A welding robot's lower arm has an open channel, 74 mm wide but flaring at its lower end, in which a 28 mm cable harness lies 4 mm below the rim, and this piece must guard it from spatter without sealing it. Taking the midpoint of the lower pair of fixing bosses as datum, M5 threads lie 32 mm to each side at heights 0 and 192 mm, and the flat rim runs from 47 mm below to 255 mm above; two 3 mm plates for outside cable clamps lie on top under the same four screws, and the tips of their M4 screws come 1.5 mm through, 25 mm to each side at heights 15 and 177 mm. It moves with the arm, so it should be light, and 400 are made a year.

Nothing here needs a bend: a flat sheet across the rim guards the harness. It is laser cut from 3 mm aluminium 5052-H32, tumbled and painted. At 86 × 294 mm it weighs about 0.2 kg (8.6 × 29.4 × 0.3 cm × 2.7 g/cm³).

The width covers the 74 mm channel and 6 mm of wall on each side; only at the flared lower end does a corner stay open. The length ends 7 mm inside the flat rim at the bottom and 1 mm at the top.

The four fixing holes are 5.5 mm. Four more of the same size take the tips of the clamp screws. Those come 1.5 mm through their plates, so in a 3 mm sheet they end inside the thickness and can't touch the harness. This also lets the clamp plates lie flat on the cover.

CAD program (FreeCAD, mm):

```python
"""Arm cover. x runs across the arm and y up it: the midpoint of the lower fixing bosses lies at x = -19, y = 180. The face at z = 0 rests on the rim."""

import FreeCAD as App
import Part
from FreeCAD import Vector

CLEAR = {3: 3.4, 4: 4.5, 5: 5.5, 6: 6.6, 8: 9, 10: 11}
ARM_COVER_X, ARM_COVER_Z, ARM_COVER_T = (-62, 24), (140, 434), 3
CLAMP_Z = (180, 372)
CLAMP_X = -19
CLAMP_PITCH = 64
ARM_SCREWS = [(CLAMP_X + s * CLAMP_PITCH / 2, z) for z in CLAMP_Z for s in (-1, 1)]
SADDLE_OFFSET = 15
SADDLE_PITCH = 50

SADDLE_Z = (CLAMP_Z[0] + SADDLE_OFFSET, CLAMP_Z[1] - SADDLE_OFFSET)
SADDLE_SCREWS = [(CLAMP_X + s * SADDLE_PITCH / 2, z) for z in SADDLE_Z for s in (1, -1)]

sheet = Part.makeBox(
    ARM_COVER_X[1] - ARM_COVER_X[0],
    ARM_COVER_Z[1] - ARM_COVER_Z[0],
    ARM_COVER_T,
    Vector(ARM_COVER_X[0], ARM_COVER_Z[0], 0),
)
upright = [e for e in sheet.Edges if abs(e.CenterOfMass.z - ARM_COVER_T / 2) < 1e-6]
sheet = sheet.makeFillet(5, upright)

holes = [
    Part.makeCylinder(CLEAR[5] / 2, ARM_COVER_T + 2, Vector(x, y, -1))
    for x, y in ARM_SCREWS + SADDLE_SCREWS
]

result = sheet.cut(Part.makeCompound(holes))
Part.show(result)
```
